- Link in a prosthetic middle finger. It couples two joints and carries the teeth that a pawl locks against.
- Datum: knuckle axis with the finger straight, X to the tip, Y to the back of the hand.
- Turns on 3 mm pins at (−2.3, −9.1) and (32.2, 6.0), in a 4.8 mm slot.
- Pawl: five teeth, 4.6 mm wide. Its first tooth tip stands at (26.4, 7.0) when straight. Relative to the link it moves to (24.5, 4.7) at the first lock, then by (−0.86, −0.46) for each of nine more. It must stay out until the first lock.
- At full bend the link must lift the pawl near X 10.5, by an amount that is set after assembly.
- The link swings down 87° past a fixed hook around (−7.4, −14.6).
- Load: up to 6.0 kN from the pawl. Wet, oiled.
- 150 a year.

Ten locks with five teeth engaged need fourteen teeth. Faces 0.6 mm high with 0.2 mm root radii leave 0.4 mm of flat: 6,000 / (5 × 4.6 × 0.4) = 650 MPa. So the link is milled from 420 stainless and hardened through.

It is 4.6 mm thick, with 0.2 mm of play in the slot. A ramp ahead of the first tooth carries the pawl until the first lock. The teeth keep their full width; other rim edges are chamfered 0.3 mm.

The pawl pushes at about 34° to the line between the pins and bends the link, so the body is about 7 mm deep under the teeth. A pocket 1.5 mm deep in each side, near mid-depth where bending stress is low, saves mass and leaves a 1.6 mm web. The underside is drawn in at the waist to clear the hook. An M2 thread behind the last tooth takes a set screw that lifts the pawl and can be adjusted.

The model, in FreeCAD:

```python
"""Long rack link."""

import math
import FreeCAD as App
import Part
from FreeCAD import Vector

RACK_PIVOT = Vector(-2.3, -9.1, 0)
PAWL_PIVOT = Vector(17.9, 7.3, 0)
MIDDLE_JOINT = Vector(44, 1.9, 0)
DROOP = 17  # of the middle and tip links
RACK_END = Vector(-12.5, 0.5, 0)  # on the middle link
PIN = 3
RUN = 0.03
PLAY = 0.2  # across each fork
CHAMFER = 0.3  # on edges, and as the lead-in of every pin hole
SLOT_W = 4.8
RACK_W, EYE_R, NECK_R = SLOT_W - PLAY, 2.9, 3.2
RACK_WAIST, RACK_BELLY = Vector(3.6, -9, 0), [Vector(12.5, -9.5, 0), Vector(22, -5.1, 0)]  # the waist clears the anchor's hook at full flexion
WEB_ENDS, WEB_R, WEB_T, WEB_FILLET = [Vector(14.5, -4.7, 0), Vector(24.5, 1.1, 0)], 1.8, 1.6, 0.5  # a pocket in each side keeps the deep rack light
LOCKS, PAWL_TEETH = 10, 5  # lock positions; teeth that bear in each
FIRST_STEP = Vector(-1.9, -2.3, 0)  # to the first lock, at 21 degrees: before it the pawl has too little leverage
TOOTH_STEP, TOOTH_TILT, ROOT_R = Vector(-0.86, -0.46, 0), 10, 0.2
FIRST_FACE, CREST_R, NOSE_ROOM = 1.4, 1, 0.5  # a ramp keeps the pawl out of the teeth until the first lock, and ends so far ahead of its nose
TRIP_X = 10.5
TRIP_LAND = -2.1
PAWL_NOSE = Vector(8.5, -0.3, 0)
MIDDLE_FRAME = App.Placement(MIDDLE_JOINT, App.Rotation(Vector(0, 0, 1), -DROOP))


def polar(radius, angle):
    return Vector(radius * math.cos(math.radians(angle)), radius * math.sin(math.radians(angle)), 0)


def arc(centre, radius, start, sweep):
    return Part.Arc(*[centre + polar(radius, start + sweep * t) for t in (0, 0.5, 1)])


def polyline(*corners):
    """Lines through (point, corner radius); a radius of 0 leaves the corner sharp."""
    curves, start = [], corners[0][0]
    for (before, _), (corner, radius), (after, _) in zip(corners, corners[1:], corners[2:]):
        if radius:
            back, ahead = (before - corner).normalize(), (after - corner).normalize()
            half = back.getAngle(ahead) / 2
            trim = radius / math.tan(half)
            middle = corner + (back + ahead).normalize() * (radius / math.sin(half) - radius)
            first, last = corner + back * trim, corner + ahead * trim
            curves += [Part.LineSegment(start, first), Part.Arc(first, middle, last)]
            start = last
        else:
            curves.append(Part.LineSegment(start, corner))
            start = corner
    return curves + [Part.LineSegment(start, corners[-1][0])]


def face(curves):
    return Part.Face(Part.Wire([c.toShape() for c in curves]))


def pin_hole(centre, d, width):
    """A reamed hole through a piece of that width, countersunk at both ends."""
    half = [(width / 2 - CHAMFER, d / 2), (width / 2 + 0.5, d / 2 + CHAMFER + 0.5), (width / 2 + 0.5, 0)]
    points = [Vector(r, 0, z) for z, r in half + [(-z, r) for z, r in reversed(half)]]
    hole = Part.Face(Part.makePolygon(points + points[:1])).revolve(Vector(0, 0, 0), Vector(0, 0, 1), 360)
    return hole.translated(centre)


def tooth_roots():
    """Where the pawl's first tooth stands: at full extension, then in each lock position; the last roots are for the teeth behind it."""
    rest = PAWL_PIVOT + PAWL_NOSE
    return [rest] + [rest + FIRST_STEP + TOOTH_STEP * k for k in range(LOCKS + PAWL_TEETH - 1)]


TOOTH_BACK = polar(-App.Rotation(Vector(0, 0, 1), TOOTH_TILT).multVec(TOOTH_STEP).x, 180 - TOOTH_TILT)  # from a root to the crest behind it


def pawl_ramp():
    """Its top, and its foot at the first crest."""
    rest, root, *_ = tooth_roots()
    crest = root + polar(FIRST_FACE, 90 - TOOTH_TILT)
    return rest + (rest - crest).normalize() * NOSE_ROOM, crest


def rack_holes():
    return [(centre, PIN + RUN, RACK_W) for centre in (RACK_PIVOT, MIDDLE_FRAME.multVec(RACK_END))]


def rack_profile():
    roots, (top, first_crest), ((first, *_), (second, *_)) = tooth_roots()[1:], pawl_ramp(), rack_holes()
    teeth = [(top, 0), (first_crest, CREST_R)]
    for root in roots:
        teeth += [(root, ROOT_R), (root + TOOTH_BACK, 0)]
    heel = arc(first, EYE_R, 76, 224)
    head = arc(second, EYE_R, -53, 159)
    instep = arc(first + polar(EYE_R + NECK_R, 76), NECK_R, 256, 37)
    belly = polyline((heel.EndPoint, 0), *[(p, 10) for p in (RACK_WAIST, *RACK_BELLY)], (head.StartPoint, 0))
    back = polyline((head.EndPoint, 0), *teeth, (Vector(TRIP_X, TRIP_LAND, 0), 0), (instep.EndPoint, 0))
    return face([heel, *belly, head, *back, instep])


def on_teeth(point):
    """The teeth keep their full width; all the rest of the rack's rim is chamfered."""
    return point.y > TRIP_LAND and (tooth_roots()[-1] + TOOTH_BACK).x < point.x < pawl_ramp()[0].x


def rack_web():
    """Two eyes and the tangents between them."""
    a, b = WEB_ENDS
    heading = math.degrees(math.atan2((b - a).y, (b - a).x))
    rear = arc(a, WEB_R, heading + 90, 180)
    front = arc(b, WEB_R, heading - 90, 180)
    return face([
        rear,
        Part.LineSegment(rear.EndPoint, front.StartPoint),
        front,
        Part.LineSegment(front.EndPoint, rear.StartPoint),
    ])


rack = rack_profile().translated(Vector(0, 0, -RACK_W / 2)).extrude(Vector(0, 0, RACK_W))
rim = [e for e in rack.Edges if abs(e.CenterOfMass.z) > RACK_W / 2 - 0.01]
rack = rack.makeChamfer(CHAMFER, [e for e in rim if not on_teeth(e.CenterOfMass)])

for side in (1, -1):
    pocket = rack_web().translated(Vector(0, 0, side * WEB_T / 2)).extrude(Vector(0, 0, side * RACK_W))
    rack = rack.cut(pocket)
    rack = rack.makeFillet(WEB_FILLET, [e for e in rack.Edges if abs(e.CenterOfMass.z - side * WEB_T / 2) < 0.01])

for hole in rack_holes():
    rack = rack.cut(pin_hole(*hole))
rack = rack.cut(Part.makeCylinder(1, 9, Vector(TRIP_X, TRIP_LAND + 1, 0), Vector(0, -1, 0)))  # M2

result = rack
Part.show(result)
```
